- Shuts the accessory window on each outer side of a three-pole breaker and keeps the trip rod from sliding out.
- Window: a recess 8.5 mm wide, 16.3 high and 0.8 deep.
- Hole for holding it: 2 mm diameter, right through into the breaker, 1.7 long from the recess floor, 12.8 above the recess's lower edge, 4.3 from one side and 4.2 from the other. The second window is the mirror image.
- Trip rod: 2 mm diameter, insulating. It passes through a slot that reaches 6.5 mm up from the lower edge. Its end stops 0.2 mm short of the recess floor's outer side when centred, and must stay free to move sideways.
- Nothing may stand proud of the breaker's side, because neighbours sit against it.
- Pushed in by hand at assembly, never removed.
- IP20, V-0 outside; 40,000 a year.

A plain plate, 8.2 × 16.1 × 0.8 mm, fills the recess flush and covers the slot, so the trip rod can't leave and nothing can be poked in.

One peg holds it. The peg is six-sided, 2.22 mm over its corners, and each corner crushes by 0.11 mm in the 2 mm hole. That grips without glue and forgives moulding tolerance. Unfilled polyamide yields more readily there than a glass-filled grade, and the plate carries no load that would need glass. The hole is open at its inner end, so nothing there keeps the plate from seating fully. At 1.6 mm long the peg ends 0.1 mm short of that end and stays out of the works.

A single round hole can't stop the plate from turning. The recess edges do that, with 0.1 to 0.2 mm of play. The peg stands in the middle of the width, so the same piece, turned round, fits the mirrored window on the other side, and one injection mould makes both.

The model, in FreeCAD:

```python
"""Blank. x runs from the peg's middle, y inward from the breaker's side, z up from the top of the breaker's
mounting rail; the recess's lower edge is at z = 39.2."""

import math

import FreeCAD as App
import Part
from FreeCAD import Vector

CRUSH = 0.11
BLANK_Z = (39.2, 55.5)
BLANK_PEG_Z = 52
BLANK_THICK = 0.8


def polar(radius, angle, about=(0, 0)):
    return (about[0] + radius * math.cos(math.radians(angle)),
            about[1] + radius * math.sin(math.radians(angle)))


def ribbed(at, hole, ribs, start, end):
    """A peg whose corners crush in a round hole."""
    corners = [polar(hole / 2 + CRUSH, 360 * i / ribs, at) for i in range(ribs)]
    points = [Vector(x, start, z) for x, z in corners]
    face = Part.Face(Part.makePolygon(points + points[:1]))
    return face.extrude(Vector(0, end - start, 0))


z0, z1 = BLANK_Z[0] + 0.1, BLANK_Z[1] - 0.1
blank = Part.makeBox(8.2, BLANK_THICK, z1 - z0, Vector(-4.1, 0, z0))
peg = ribbed((0, BLANK_PEG_Z), 2, 6, BLANK_THICK, 2.4)

result = blank.fuse(peg).removeSplitter()
Part.show(result)
```
